- Closes a small toy crate at the top; a second, identical piece is its bottom.
- Datum: centre of the crate.
- Four walls, each 2.5 mm thick, stand in a square with inner faces 19 mm from the centre. They chase each other round: one end of each runs on to 24.5 mm from the centre.
- On each wall's edge, in line with the crate's centre and not with the middle of the longer wall, stands a split, springy tab, 2.5 mm long. It is 7.55 mm wide at its crest and 5.8 mm at its root, and can be squeezed by about 0.5 mm.
- The lid has to hold by these tabs alone, and a child must be able to pull it off.
- It should fit in any of its four positions, either face up.
- The crate carries a few grams and is used indoors.
- 60,000 a year.

The springs are already in the walls, so the lid can be a plain plate that gives them something to grip. It is laser cut from 2.5 mm MDF, as thick as the tabs are long, and they end flush with its face.

Four slots lie 20.25 mm from the centre, over the middle of each wall's thickness. Each is 7.3 mm long, 0.25 mm less than the tab's crest, so the prongs are squeezed and hold by friction. The width of 2.8 mm leaves play for the board's thickness. A mouth 5.5 mm wide opens each slot to the lid's edge. The 0.9 mm lips left on either side still keep the wall from moving outward.

The plate is 52 mm square and covers the ends of the walls with 1.5 mm to spare. Since all four sides are alike, it fits whichever way a child turns it.

The model, in OpenSCAD:

```openscad
// Crate lid.

$fn = 96;

T = 2.5;
PLAY = 0.3;  // across a slot: 0.1 for the cut and 0.2 for the board's thickness (EN 622-1)
LID = 52;
LID_MOUTH = 5.5;
WALL_Y = 19;
SPRING_TAB = 7;  // nominal: with PLAY the slot is 7.3 long, and squeezes the tab's crest of 7.55
CORNER_R = 0.5;

module slot(length, play = PLAY) {
    square([length + play, T + PLAY], center = true);
}

linear_extrude(T)
    difference() {
        offset(r = CORNER_R)
            square(LID - 2 * CORNER_R, center = true);
        for (a = [0 : 90 : 270])
            rotate(a) {
                translate([WALL_Y + T / 2, 0])
                    rotate(90)
                        slot(SPRING_TAB);
                translate([LID / 2, 0])
                    square([LID - 2 * WALL_Y - T, LID_MOUTH], center = true);
            }
    }
```
